A motor controller, 18 x 8 x 28 mm and 14 g, has to hang under a drone's motor plate so that both can be wired on the bench and then pushed into their housing together. From the plate's underside and the motor's axis, the controller's top is 12.5 mm down and its middle 9 mm toward the belly. The plate has two M2 threads, 14.5 mm to each side of the axis, and the housing's pads begin 19.9 mm out. Three phase plugs with 4.5 mm sleeves leave the controller's top at 5.2 mm pitch. Its lower end docks on a fixed connector with 5 mm of engagement; allow 20 N of push. Cooling air should reach the controller. We make 120 a year.

Docking pushes the controller up toward the plate, and tape alone would creep under that. Two small stops therefore sit on the controller's top corners. They are only 1.2 mm wide, because the outer plug sleeves reach 7.45 mm from the middle and the stops start at 7.9. Together they offer about 19 mm² in shear, so 20 N gives 1 MPa.

The rest is an open bracket: two 1.6 mm cheeks and a 1.2 mm back wall, to which the controller is taped. They cover only its upper 17 mm. The belly face stays open to the air, and the lower end is free to enter its connector.

The cheeks slant back to two ears, 2 mm thick and 7 mm wide, under the plate's threads. The ears end 18 mm from the axis, 1.9 mm short of the housing's pads. PA12 printing suits the slanted shape, insulates, and needs no tool.

The part in build123d (millimetres):

```python
"""Controller cradle. Hangs the controller under the motor plate: both are wired on the bench, and dock on the housing's fixed connector as one.

The motor's axis is x = y = 0, the belly lies toward -y, and the plate's underside is at z = 479.5.
"""

from build123d import *

BOND = 0.1  # gap between the controller and each cheek
MOTOR_SEAT = 507  # z of the bell's propeller seat
MOTOR_H = 25
PLATE_T = 2.5
PLATE_ARM = 7
ESC, ESC_AT = (18, 8, 28), (-9, 439)  # size; y from the motor's axis and z of its foot
CRADLE_T, CRADLE_H, CRADLE_EAR, CRADLE_SCREW_X = 1.6, 17, 2, 14.5
FRAME_T = 1.2
CLEAR = {2: 2.2, 2.2: 2.5, 3: 3.4}
MOTOR_Z = MOTOR_SEAT - MOTOR_H
PLATE_Z = MOTOR_Z - PLATE_T
ADD = Mode.ADD
CUT = Mode.SUBTRACT


def about(middle, size):
    return middle - size / 2, middle + size / 2


def block(x, y, z, mode=ADD):
    """A box between two x, two y and two z."""
    with Locations(tuple(sum(v) / 2 for v in (x, y, z))):
        Box(*(abs(b - a) for a, b in (x, y, z)), mode=mode)


def pin(d, x, y, z, mode=ADD):
    """A cylinder along the one of x, y and z that is given as from and to."""
    a, b = (Vector(*(v[k] if isinstance(v, tuple) else v for v in (x, y, z))) for k in (0, 1))
    add(Solid.make_cylinder(d / 2, (b - a).length, Plane(a, z_dir=b - a)), mode=mode)


belly, back = about(ESC_AT[0], ESC[1])
top, inside, half = ESC_AT[1] + ESC[2], ESC[0] / 2 + BOND, PLATE_ARM / 2
with BuildPart() as cradle:
    with BuildSketch(Plane.YZ.offset(inside)):
        Polygon((belly, top - CRADLE_H), (back + FRAME_T, top - CRADLE_H), (half, PLATE_Z - CRADLE_EAR), (half, PLATE_Z), (-half, PLATE_Z), (-half, PLATE_Z - CRADLE_EAR), (belly, top + FRAME_T), align=None)
    extrude(amount=CRADLE_T)
    block((0, inside), (back, back + FRAME_T), (top - CRADLE_H, top + FRAME_T))
    block((inside - FRAME_T, inside), (belly, back), (top, top + FRAME_T))  # takes the connector's push
    block((inside, CRADLE_SCREW_X + half), (-half, half), (PLATE_Z - CRADLE_EAR, PLATE_Z))
    pin(CLEAR[2], CRADLE_SCREW_X, 0, (top, PLATE_Z), CUT)
    mirror(about=Plane.YZ)

result = cradle.part
```
